- **Purpose:** a generator set's fan blows air through a radiator into an outlet chamber. A steel wall round the radiator parts that chamber from the engine room. This part closes the upright gap at one side, so that hot air can't flow back.
- **Heights** are from the deck under the radiator; **widths** from the set's centre plane.
- **Radiator:** its plain side is at 625 mm and rises to 1,690 mm.
- **Wall:** its edge is at 633 mm. Its face towards the engine is flat from there to 662 mm, where a bend begins.
- **Span to close:** from 30 to 1,690 mm. Another seal crosses over the radiator from there.
- **Assembly:** the wall comes from the outlet end with its seals on, and they slide about 120 mm along the radiator's sides.
- **Air:** 40 °C outside plus 29 K, so 69 °C; rain can enter the chamber.
- Two a set, 600 a year.

Left open, the gap would be 8 x 1,660 = 13,280 mm² on each side, and air that has just been heated could return to the fan.

A plain rubber strip closes it. EPDM suits warm, wet air at 69 °C. The strip is bought by the metre and cut to 1,660 mm, so it needs no mould.

The section is 32 x 3 mm. Of the width, 24 mm is glued to the wall's flat face and 8 mm reaches across the gap to the radiator's side. The outer edge ends at 657 mm, 5 mm before the bend, so the whole glued width lies flat.

The edge only touches the radiator and isn't fixed to it. It can therefore bend aside while the wall is slid into place, and it yields where the radiator stands a little too near. Where the gap is wider, a thin slit stays open. A steel lip that reached as far would scrape or jam.

The ends are square. The upper one butts against the seal that crosses over the radiator.

The part in CadQuery (millimetres):

```python
"""Bulkhead seal.

z is the height above the deck. x = 0 is the glued face, with the engine towards -x.
y = 0 is the strip's middle, 641 mm from the set's centre plane.
"""

import cadquery as cq

STEP_Z = 270
RADIATOR_TOP = 1960
STRIP_T, STRIP_W = 3, 32

result = (
    cq.Workplane("XY", origin=(0, 0, 30))
    .box(STRIP_T, STRIP_W, RADIATOR_TOP - STEP_Z - 30, centered=(False, True, False))
    .translate((-STRIP_T, 0, 0))
)
```
